- Holds a hand grip across the patient's palm and lets it turn about the forearm's line. 300 a year.
- Datum: the face that lies on a friction washer of 16 mm, with the swivel's axis square to it.
- Swivel: a fixed sleeve, 8 mm in diameter. Disc springs, the sleeve's head and a screw stand up to 10 mm above the yoke's other face. The stack allows the yoke 4 mm of thickness.
- Grip: on a bar 16 mm in diameter and 102 mm long, tapped M6 at both ends, its axis 80 mm from the datum. The grip is 30 mm thick in its middle, and fingers must close round it.
- Load: 75 N at the grip, in any direction.
- Sweat and disinfectant; no sharp edges near the hand.

Fingers need room on all sides of the grip, so the yoke is a U that touches only the bar's ends: a strip 20 mm wide and 4 mm thick, laser cut and bent twice. It is 102 mm wide inside, to fit the bar. With the grip 80 mm out, about 51 mm stay free between it and the swivel's screw.

The weakest place is the base, at the pivot hole. A pull of 75 N along the grip gives 75 x 78 = 5.9 N m there, half to each side; over the 31.4 mm³ beside the hole that is about 93 N/mm². Stainless 304 carries it and needs no coating that sweat could lift.

The pivot is reamed to 8.1 mm, a running fit on the 8 mm sleeve. The arms' ends are rounded to 9 mm, and their 6.6 mm holes take the M6 screws.

The laser leaves both faces of the strip square-edged all round, which would put sharp edges near the hand. So these edges are rounded to 0.5 mm before the strip is bent.

The part in build123d (millimetres):

```python
"""Grip yoke."""

from math import cos, radians, sin
from build123d import *

def sind(angle):
    return sin(radians(angle))


def cosd(angle):
    return cos(radians(angle))


CLEAR = {2: 2.4, 3: 3.4, 4: 4.5, 5: 5.5, 6: 6.6, 8: 9}  # ISO 273 clearance holes
PIVOT_SLEEVE_D = 8
YOKE_T = 4
YOKE_W = 20
YOKE_IN = 102
YOKE_REACH = 80
YOKE_EDGE = 0.5  # no sharp edges near the hand
YOKE_BORE = PIVOT_SLEEVE_D + 0.1
YOKE_STEPS = [YOKE_IN / 2 - YOKE_T, (90, YOKE_T), YOKE_REACH + YOKE_W / 2 - 2 * YOKE_T]
OUTWARD = {-1: Rot(90, 0, 0), 1: Rot(-90, 0, 0)}  # a piece's z out of the near side, the far side


def walk(t, steps):
    """Stations (across, up, heading) on the underside of a strip, from its middle out. A step is a flat's length, or a bend's (angle, inner radius)."""
    x = y = heading = 0
    stations = [(x, y, heading)]
    for step in steps:
        if isinstance(step, tuple):
            angle, r = step[0], step[1] + t if step[0] > 0 else -step[1]
            x, y = x + r * (sind(heading + angle) - sind(heading)), y - r * (cosd(heading + angle) - cosd(heading))
            heading += angle
        else:
            x, y = x + step * cosd(heading), y + step * sind(heading)
        stations.append((x, y, heading))
    return stations


def both_ways(steps):
    """The steps of a whole strip, from one edge to the other."""
    middle = (2 * steps[0][0], steps[0][1]) if isinstance(steps[0], tuple) else 2 * steps[0]
    return [*steps[:0:-1], middle, *steps[1:]]


def strip_outline(t, steps):
    """The section of a strip that starts at the origin, along X."""
    with BuildSketch() as section:
        with BuildLine():
            for rise in (0, t):
                face = lambda s: (s[0] - rise * sind(s[2]), s[1] + rise * cosd(s[2]))
                for k, step in enumerate(steps):
                    start, end = walk(t, steps[: k + 1])[-2:]
                    if isinstance(step, tuple):
                        ThreePointArc(face(start), face(walk(t, [*steps[:k], (step[0] / 2, step[1])])[-1]), face(end))
                    else:
                        Line(face(start), face(end))
            Line((0, 0), (0, t))
            Line(end[:2], face(end))
        make_face()
    return section.sketch


def strip_section(t, steps, x=0):
    """The section, across X at x, of a strip that is bent alike on both sides of its middle."""
    across, up, heading = walk(t, steps)[-1]
    return Plane.YZ.offset(x) * Pos(-across, up) * Rot(0, 0, -heading) * strip_outline(t, both_ways(steps))


with BuildPart() as yoke:
    extrude(strip_section(YOKE_T, YOKE_STEPS, -YOKE_W / 2), YOKE_W, dir=(1, 0, 0))
    fillet(yoke.edges().filter_by(Axis.Y).group_by(Axis.Z)[-1], YOKE_W / 2 - 1)
    fillet(yoke.edges().filter_by(Axis.Z), YOKE_EDGE)  # runs on from the arms, all round both faces of the strip
    Hole(YOKE_BORE / 2)
    with Locations(Pos(0, 0, YOKE_REACH) * OUTWARD[1]):
        Hole(CLEAR[6] / 2)

result = yoke.part
```
